When an outdoor air conditioner's lower front cover is off for filter washing, this plate keeps hands from the compressor and its hot pipes, and from the fan's wheel, which turns behind the fan panel from height 340 up. In mm, x from the centre, heights from the underside, depths from the casing's rear:
- It bears on the side walls' front flanges at depth 345, which have M5 threads at x ±271, heights 69.5 and 305.5. The flanges start at height 56; below that there are only the side walls, inner faces at x ±284.
- Above: fan panel, lower edge at height 320. Below: base pan's flange, top at 24, which ends at x ±268; the pan's floor is at 2.
- Cover lugs, heights 29 to 53, come forward along the side walls, 1.2 mm thick, and from depth 366 reach in to x ±262. The plate is fitted from the front.
- The cover's inner face is at depth 384 up to x ±217, then slopes back 14°. Air leaking from behind the plate must not reach the fan's inlet above.
- Fan pressure behind: 305 Pa.
- An earth wire passes at x -120, height 60, in a grommet for a 12 mm hole.
- No gap for a 12 mm finger.
- Rain; low mass; 400 a year.

I chose 0.8 mm aluminium 5052, laser-cut and bent. It can stay bare in the rain, and with its folds and feet it weighs 0.19 m² × 0.8 mm × 2.7 kg/dm³ = 0.41 kg, a third of the same in steel. The fan presses on it with 305 Pa × 0.56 × 0.29 m = 50 N, shared by four M5 screws.

The top edge folds forward into a lip that follows the cover's face and bevels, 1 to 2 mm behind them. Most of the warm air leaking past the plate is thereby kept from the fan's inlet. A 12 mm fold stiffens the bottom edge.

Narrowed to 512 mm over its lowest 30 mm, the plate would go straight in between the cover lugs, but it would miss the finger requirement: an opening of about 27 × 30 mm would be left at each lower corner, and run on down beside the base pan's flange, 16 mm wide and 22 mm high. So the plate stays 560 mm wide, and at each lower corner a foot 20 mm wide runs down to height 5.5, in front of the end of the pan's flange. The plate goes in from the front with its top tilted 15° forward. Its feet slide down behind the lugs, where they take (53 - 5.5) × tan 15° + 0.8 = 14 mm of the 366 - 345 = 21 mm there; then the top swings back under the fan panel. The gaps left at the corners are 5.5 - 2 = 3.5 mm at the pan's floor, 284 - 280 = 4 mm at the side wall and 27.1 - 24 = 3.1 mm between fold and foot, too small for a 12 mm finger. The bottom fold needs a die under 520 mm long, which fits between the feet. Elsewhere the gaps are small, 0.5 mm at the fan panel and 1.5 mm at the base pan.

The part in FreeCAD (millimetres):

```python
"""Lower guard plate. Between fan panel and base pan"""

import math
import FreeCAD as App
import Part
from FreeCAD import Vector

REAR = Vector(0, 1, 0)
ABOVE = Vector(0, 0, 1)
BOTH = (-1, 1)
WIDTH = 570
DEPTH = 385
HALF = WIDTH / 2
CASE_DEPTH = 345  # from the cabinet wall to the seam of the front covers
FLANGE_HALF = HALF - 5  # half length of what spans the case between the sides' flanges
EDGE = 14  # from a panel's edge to its screws
M5_CLEAR = 6
FACE_WIDTH = 435  # the flat of the covers, between the bevels
BEVEL_DEPTH = 17
COVER_T = 1
AMBIENT_Z = 495
FAN_PANEL_HEIGHT = 350
RECESS_HALF = 256
SHIELD_T, SHIELD_GAP, SHIELD_STEP, SHIELD_FOLD = 0.8, 0.5, 30, 12  # sheet, gap to the fan panel, height of the end below the side walls' flanges, and bottom fold
LOWER_SHIELD = 294
SHIELD_PASS = (-120, 60)  # x and z in the product
FOOT_IN, FOOT_REACH = 260, 20  # from the middle to a foot's inner edge, and how far it reaches below the bottom fold
BOND_GROMMET_HOLE = 12  # passes the bond's ring lug


def shield_screws(height):
    return [(s * (HALF - EDGE), y) for y in (EDGE, height - SHIELD_STEP - EDGE) for s in BOTH]


def drill(panel, d, x, y):
    return panel.cut(Part.makeCylinder(d / 2, 10, Vector(x, y, -5)))


def flange(length, leg, t):
    """A square bend of inner radius t along x with its leg up z; leg is a height, or the leg's outline."""
    if not isinstance(leg, list):
        leg = [(-length / 2, 2 * t), (length / 2, 2 * t), (length / 2, leg), (-length / 2, leg)]

    def on_arc(r, angle):
        a = math.radians(angle)
        return Vector(-length / 2, 2 * t + r * math.cos(a), 2 * t + r * math.sin(a))

    outer = [on_arc(2 * t, a) for a in (180, 225, 270)]
    inner = [on_arc(t, a) for a in (270, 225, 180)]
    section = Part.Wire([
        Part.Arc(*outer).toShape(),
        Part.makeLine(outer[-1], inner[0]),
        Part.Arc(*inner).toShape(),
        Part.makeLine(inner[-1], outer[0]),
    ])
    bend = Part.Face(section).extrude(Vector(length, 0, 0))
    outline = Part.makePolygon([Vector(x, 0, z) for x, z in leg + leg[:1]])
    return bend.fuse(Part.Face(outline).extrude(REAR * t))


def shield(height):
    """Keeps hands from the fan's wheel, the compressor and its hot pipes while the lower cover is off; its lip keeps leaking air from the fan's inlet, and its feet close the corners behind the cover lugs."""
    reach, wide = DEPTH - CASE_DEPTH - COVER_T - 1, FLANGE_HALF
    bend = 2 * SHIELD_T
    lip = [(wide, bend), (wide, reach - BEVEL_DEPTH), (FACE_WIDTH / 2, reach)]
    lip += [(-x, z) for x, z in lip[::-1]]
    # the web runs from bend to bend, and its feet run on past the lower one
    web = [(wide, bend), (wide, height + FOOT_REACH), (FOOT_IN, height + FOOT_REACH), (FOOT_IN, height - bend)]
    web += [(-x, y) for x, y in web[::-1]]

    outline = Part.makePolygon([Vector(x, y, 0) for x, y in web + web[:1]])
    panel = Part.Face(outline).extrude(ABOVE * SHIELD_T)
    fold = flange(2 * RECESS_HALF, SHIELD_FOLD, SHIELD_T)
    fold.Placement = App.Placement(Vector(0, height, 0), App.Rotation(ABOVE, 180))
    panel = panel.multiFuse([flange(2 * wide, lip, SHIELD_T), fold]).removeSplitter()
    for x, y in shield_screws(height):
        panel = drill(panel, M5_CLEAR, x, y)
    return panel


# the plate hangs from its top edge under the fan panel: y runs down from there, z to the front, and the x axis is turned round
top = AMBIENT_Z - FAN_PANEL_HEIGHT / 2 - SHIELD_GAP
panel = drill(shield(LOWER_SHIELD), BOND_GROMMET_HOLE, -SHIELD_PASS[0], top - SHIELD_PASS[1])

result = panel
Part.show(result)
```
